Cross-piece high in the column of a toy crane.

- **Job:** hold the column's two cheeks at their spacing and carry the foot of the plate that stops the boom at the top of its travel.
- **Datum:** a point midway between the cheeks; x runs to the rear along the slots, y across.
- **Cheeks:** 3 mm thick, mid-planes at y = ±16.4 mm. Each has a slot 2.92 mm wide, closed at x = 0 and open to the rear 6.5 mm further on.
- **Stop plate:** stands square on this piece at the datum, on a tenon 7 mm along x and 3 mm along y.
- **Load:** 21 N forward on that tenon when a child leans on the control.
- **Room:** a cylinder rocks in front; stay behind x = −11 mm.
- **Fitting:** by hand from the rear, without tools or wet glue.
- **Quantity:** 20,000 a year.

The cheek slots call for a flat plate pushed in from behind, so I cut it by laser from 3 mm plywood, 15 × 43.8 mm.

Two slots open at its front edge and run back 7.5 mm to the datum, where they meet the closed ends of the cheeks' slots. Each is 2.92 mm wide and grips its cheek by 0.08 mm. The stop's load points forward, the way the tie goes in, so it seats the joint and cannot work it loose.

The ends stand 4 mm beyond the cheeks, which keeps wood outside each slot and stops the cheeks from spreading.

The stop's tenon has a tight hole in the middle with 4 mm of wood before and behind it. Taken as a beam over 32.8 mm, the tie sees 21 × 32.8 / 4 = 172 N mm. The section beside the hole has about 100 mm³, so the stress is under 2 MPa.

The model, in FreeCAD:

```python
"""Upper tie."""

import FreeCAD as App
import Part
from FreeCAD import Vector

PLY = 3  # birch; set to the measured thickness of each lot, which sizes every slot
GRIP = 0.08  # interference of every slot, mortise and tight hole; the plywood needs no glue
SLOT = PLY - GRIP
LEAD = 0.5  # lead-in on tenons and slot mouths
EAR = 4  # how far a halved plate stands out beyond its mate
BOOM_GAP, BOOM_PLAY = 23, 0.4
BOOM_Y = (BOOM_GAP + PLY) / 2
COLUMN_Y = BOOM_Y + PLY + BOOM_PLAY
COLUMN_TIE_W = 2 * (COLUMN_Y + EAR) + PLY
UPPER_TIE_L = 15
STOP_TENON_W = 7


def halving(depth, rotation=0, width=SLOT):
    """Cutter for one half of a cross-lap, from its closed end toward +y; the mouth at depth is flared."""
    points = [
        Vector(-width / 2, 0, 0),
        Vector(width / 2, 0, 0),
        Vector(width / 2, depth - LEAD, 0),
        Vector(width / 2 + LEAD, depth, 0),
        Vector(width / 2 + LEAD, depth + PLY, 0),
        Vector(-width / 2 - LEAD, depth + PLY, 0),
        Vector(-width / 2 - LEAD, depth, 0),
        Vector(-width / 2, depth - LEAD, 0),
    ]
    cutter = Part.Face(Part.makePolygon(points + points[:1])).extrude(Vector(0, 0, PLY))
    cutter.rotate(Vector(0, 0, 0), Vector(0, 0, 1), rotation)
    return cutter


def mortise(width):
    """Cutter for the tight hole for a tenon of that width."""
    return Part.makeBox(width - GRIP, SLOT, PLY, Vector(-(width - GRIP) / 2, -SLOT / 2, 0))


part = Part.makeBox(UPPER_TIE_L, COLUMN_TIE_W, PLY, Vector(-UPPER_TIE_L / 2, -COLUMN_TIE_W / 2, 0))
for y in (-COLUMN_Y, COLUMN_Y):
    slot = halving(UPPER_TIE_L / 2, 90)
    slot.translate(Vector(0, y, 0))
    part = part.cut(slot)
part = part.cut(mortise(STOP_TENON_W))

result = part.removeSplitter()
Part.show(result)
```
